The front half of a 3 t plate lifting clamp's body is joined to its mirror image at the middle plane; 5,000 a year, for outdoor use. Measured from the cam pin (x toward the pad, y up), it holds 20.8 mm pins at (0, 0) and (16, 112), a 15.8 mm pin at (79, 15) and a 3 mm spring end at (41, 120) that comes in from above; between the halves go a 16 mm thick cam, a 40 mm wide hub on the upper pin and a 38 mm wide pad with a round back of 16 mm radius about its pin. Plate up to 25 mm thick enters from below, the opened cam stops near (-24, 39), the shackle's heel lands at (102, 95), and the two halves share 90 kN spreading the jaws, 105 kN on the upper pin and 52 kN from the heel.

The jaws' 90 kN bends the neck above the throat, so the metal goes there. The wall is 7.5 mm thick, 10 mm at the rims and 15 mm in a rib round the throat. On the 80 mm high neck the rib lowers the stress at the throat's edge from about 510 to 330 MPa.

That varying section suits a drop forging in 42CrMo4, with its parting in the wall. Four bridges reach the middle plane, where the halves are welded from grooves on the outside. One bridge stops the cam. The back one has a milled seat of 16.15 mm radius, which takes the pad's thrust off its pin, and a round nose for the heel.

A boss comes to 8.6 mm from the middle plane beside the cam and another to 20.5 mm beside the hub, so the pins have hardly any free span. A slot open at the top leads the spring's end down to its 5 mm hole. Notched collars outside take cross pins, which keep the pins from sliding or turning. The throat's corner at the short leg stays the most stressed spot.

The part in build123d (millimetres):

```python
"""Front half. The cam pin, from which the brief measures, is at (39, 60) here; z runs outward from the middle plane."""

from functools import cache
from math import asin, atan2, cos, degrees, radians, sin
from build123d import *

def polar(radius, angle):
    return Vector(radius * cos(radians(angle)), radius * sin(radians(angle)))


def about(centre, radius):
    return centre.X, centre.Y, radius


TOP_PIN, CAM_PIN, PAD_PIN = Vector(55, 172), Vector(39, 60), Vector(118, 75)
ROCK = (-1.5, 13)
PIN_BORE = 21
PAD_BORE = 16
CORE = 8
SIDE_PLAY = 0.6
SLOT = CORE + SIDE_PLAY
INNER, PARTING, FIELD, RIM, RIB = 21, 24, 28.5, 31, 36  # body
TOP_BOSS_FACE = 20.5
DRAFT = 7
DEEP_DRAFT = 5
STEEP_DRAFT = 10
EDGE = 2
ROOT = 3
STOCK = 1
BODY = [(42, 152, 42), (60, 84, 60), (61, 8, 8), (41, 76, 30), (77, 102, -12), (95, 100, -14),
        (132, 73, 30), (113, 37, 11), (90, 87, 60), (102, 146, 48)]
THROAT_RIB = [(24.5, 68, 4), about(CAM_PIN, -12), (53.5, 72, 4), (80, 72, 4), (90, 81, -5), about(PAD_PIN, -11.5),
              (127.5, 88, 4), (134, 98, -5), (112, 111, 20), (67, 111, 20), (46, 86, -5), about(CAM_PIN, 20.5)]
SPRING_HOLE, SPRING_HOLE_D = Vector(80, 180), 5
LEAD_IN, LEAD_IN_FLOOR = 19, 26.5  # the spring's end slides down this slot and presses on the hole's side
RIMS = [[(-5, 70, 4), (3.5, 70, 4), (3.5, 162, 4), (-5, 162, 4)],  # open where the roll pins are driven
        [(8, 206, 4), (8, 196, 4), (22, 183, 4), (33, 180.5, -6), (71, 183.5, -3), about(SPRING_HOLE, 6),
         (90, 182.5, -4), (101.5, 145.5, -41), (146.5, 98, 4), (161, 98, 4), (161, 206, 4)]]
TOES = [[(-1, 47, 4), (-1, -16, 4), (81, -16, 4), (81, 51, 4), (57, 51, 4), about(CAM_PIN, -15), (22, 47, 4)],
        [(96, 63, 4), (96, 4, 4), (161, 4, 4), (161, 68, 4), (135, 68, 4), about(PAD_PIN, -13), (104, 63, 4)]]
RIB_EDGE, RIM_SLOPE, RIM_EDGE, RIM_ROOT = 2.8, 30, 2.5, 2.3
COLLARS = [(TOP_PIN, 16, 35, 110, RIB), (TOP_PIN, 16, 215, 110, RIB),  # pin, radius, start, sweep, face
           (CAM_PIN, 16, 225, 105, 35), (PAD_PIN, 13.5, 250, 70, 34)]
COLLAR_WIDTH, COLLAR_EDGE, COLLAR_ROOT, BOSS_D, TOP_BOSS_SLOPE, BRIDGE_EDGE = 8, 2.4, 2.2, 34, 60, 4
BRIDGES = [[(-10, 80, 6), (10.5, 80, 6), (10.5, 98, 6), (-10, 98, 6)],  # stops the cam when it is open
           [(41, 21, 6), (11, -12, 6), (78, -12, 6), (78, 21, 6)],
           [(98, 37, 6), (98, 12, 6), (150, 12, 6), (119, 34, 6)]]
NOSE, NOSE_R = Vector(141, 143), 11.7
BACK_BRIDGE = [(124, 105, 9), about(PAD_PIN, -11.8), (130.5, 57.5, 9), (170, 57.5, 9), (170, 110, 9), about(NOSE, NOSE_R)]
WELDS = [([(0, 112), (0, 68)], 6), ([(30, 28.5), (62, -4.5)], 6), ([(131, 41.5), (117, 24)], 6),
         ([(162, 132), (150, 132), (150, 84), (146, 65), (138, 51)], 9)]
PAD_TILT = -8
PAD_BACK = 16
PAD_FLANKS = (-45, 41)
SEAT_PLAY, SEAT_FLOOR, SEAT_FLANK_LENGTHS = 0.15, 20, (14, 32)


def belt(circles):
    """A face bounded by arcs of the circles and the tangents between them."""
    runs = []
    for (x0, y0, r0), (x1, y1, r1) in zip(circles, circles[1:] + circles[:1]):
        step = Vector(x1 - x0, y1 - y0)
        out = degrees(atan2(step.Y, step.X) + asin((r0 - r1) / step.length)) - 90
        runs.append((Vector(x0, y0) + polar(r0, out), Vector(x1, y1) + polar(r1, out)))
    with BuildSketch() as sketch:
        with BuildLine():
            for (a, b), (c, _) in zip(runs, runs[1:] + runs[:1]):
                Line(a, b)
                TangentArc(b, c, tangent=b - a)
        make_face()
    return sketch.face()


def disc(centre, diameter):
    return Pos(centre) * Face(Wire.make_circle(diameter / 2))


def drafted(face, low, high, angle, edge=0):
    """The face raised from low to high, with draft and a rounded top edge."""
    with BuildPart() as part:
        extrude(Pos(Z=low) * face, high - low, dir=(0, 0, 1))
        draft(part.faces() - part.faces().filter_by(Plane.XY), Plane.XY.offset(low), angle)
        if edge:
            fillet(part.faces().sort_by(Axis.Z)[-1].edges(), edge)
    return part.part


def impression(outline, level, raised, angle, edge):
    """What one die forms: a plate with raised (face, height, draft, edge, root), trimmed to the outline and rounded."""
    with BuildPart() as part:
        Box(600, 600, level, align=(Align.CENTER, Align.CENTER, Align.MIN))
        for face, height, slope, top, root in raised:
            add(drafted(face, level, level + height, slope, top))
            fillet([e for e in part.edges(Select.LAST) if e.bounding_box().max.Z < level + 0.01], root)
        add(drafted(outline, 0, level + max(r[1] for r in raised) + 1, angle), mode=Mode.INTERSECT)
        walls = [f.edges() for f in part.faces() if f.bounding_box().min.Z < 0.01]
        fillet([e for wall in walls for e in wall if sum(e in other for other in walls) == 1], edge)
    return part.part


def beside(edges, *corners):
    """The face between a cutter's path and further corners, listed on from the path's end."""
    return Face(Wire([*edges, *Wire.make_polygon([edges[-1] @ 1, *corners, edges[0] @ 0], close=False).edges()]))


def back_line(centre, radius, low, high, lengths):
    """Flank, arc and flank of the pad's back or of its seat, anticlockwise."""
    a, middle, b = [centre + polar(radius, angle) for angle in (low, 0, high)]
    return [Edge.make_line(a + polar(lengths[0], low - 90), a), Edge.make_three_point_arc(a, middle, b),
            Edge.make_line(b, b + polar(lengths[1], high + 90))]


def seat_line(stock=0):
    """Each flank stops the pad at one end of its rocking."""
    low, high = [flank + PAD_TILT + end for flank, end in zip(PAD_FLANKS, reversed(ROCK))]
    return back_line(PAD_PIN, PAD_BACK + SEAT_PLAY - stock, low, high, SEAT_FLANK_LENGTHS)


@cache
def forged_half():
    outside = [(belt(THROAT_RIB), RIB - FIELD, STEEP_DRAFT, RIB_EDGE, ROOT)]
    outside += [(belt(c), RIM - FIELD, RIM_SLOPE, RIM_EDGE, RIM_ROOT) for c in RIMS + TOES]
    inside = [(belt(c), INNER + STOCK, DEEP_DRAFT, BRIDGE_EDGE, ROOT) for c in BRIDGES]
    inside += [(belt(BACK_BRIDGE), INNER + STOCK, STEEP_DRAFT, BRIDGE_EDGE, ROOT),
               (disc(CAM_PIN, BOSS_D), INNER - SLOT + STOCK, DRAFT, EDGE, ROOT),
               (disc(TOP_PIN, BOSS_D), INNER - TOP_BOSS_FACE + STOCK, TOP_BOSS_SLOPE, EDGE, ROOT)]
    with BuildPart() as part:
        with Locations((0, 0, PARTING)):
            add(impression(belt(BODY), FIELD - PARTING, outside, DEEP_DRAFT, EDGE))
            add(impression(belt(BODY), PARTING - INNER, inside, DEEP_DRAFT, EDGE).mirror(Plane.XY))
        for pin, radius, start, angle, face in COLLARS:
            with BuildSketch(mode=Mode.PRIVATE) as collar:
                with BuildLine():
                    arc = CenterArc(pin, radius, start, angle)
                SlotArc(arc, COLLAR_WIDTH)
            add(drafted(collar.face(), FIELD - 0.5, face, STEEP_DRAFT, COLLAR_EDGE))
            fillet(part.edges(Select.NEW), COLLAR_ROOT)
    return part.part


@cache
def make_front_half():
    with BuildPart() as part:
        add(forged_half())
        split(bisect_by=Plane.XY)  # the bridges' faces, where the halves are welded
        for centre, face in ((CAM_PIN, SLOT), (TOP_PIN, TOP_BOSS_FACE)):
            with Locations(centre):
                Cylinder(BOSS_D / 2 + 1, 2 * face, mode=Mode.SUBTRACT)
        seat = seat_line()
        extrude(beside(seat, seat[-1] @ 1 - (PAD_BACK, 0), seat[0] @ 0 - (PAD_BACK, 0)), SEAT_FLOOR, dir=(0, 0, 1), mode=Mode.SUBTRACT)
        for path, depth in WELDS:
            for a, b in zip(path, path[1:]):
                with BuildSketch(mode=Mode.PRIVATE) as groove:
                    SlotArc(Edge.make_line(a, b), 2 * depth)
                add(drafted(groove.face(), 0, depth - 0.5, 45), mode=Mode.SUBTRACT)
        for centre, bore in ((TOP_PIN, PIN_BORE), (CAM_PIN, PIN_BORE), (PAD_PIN, PAD_BORE), (SPRING_HOLE, SPRING_HOLE_D)):
            with Locations(centre):
                Hole(bore / 2)
        with Locations(SPRING_HOLE):
            Box(SPRING_HOLE_D, LEAD_IN, LEAD_IN_FLOOR, align=(Align.CENTER, Align.MIN, Align.MIN), mode=Mode.SUBTRACT)
    return part.part


result = make_front_half()
```
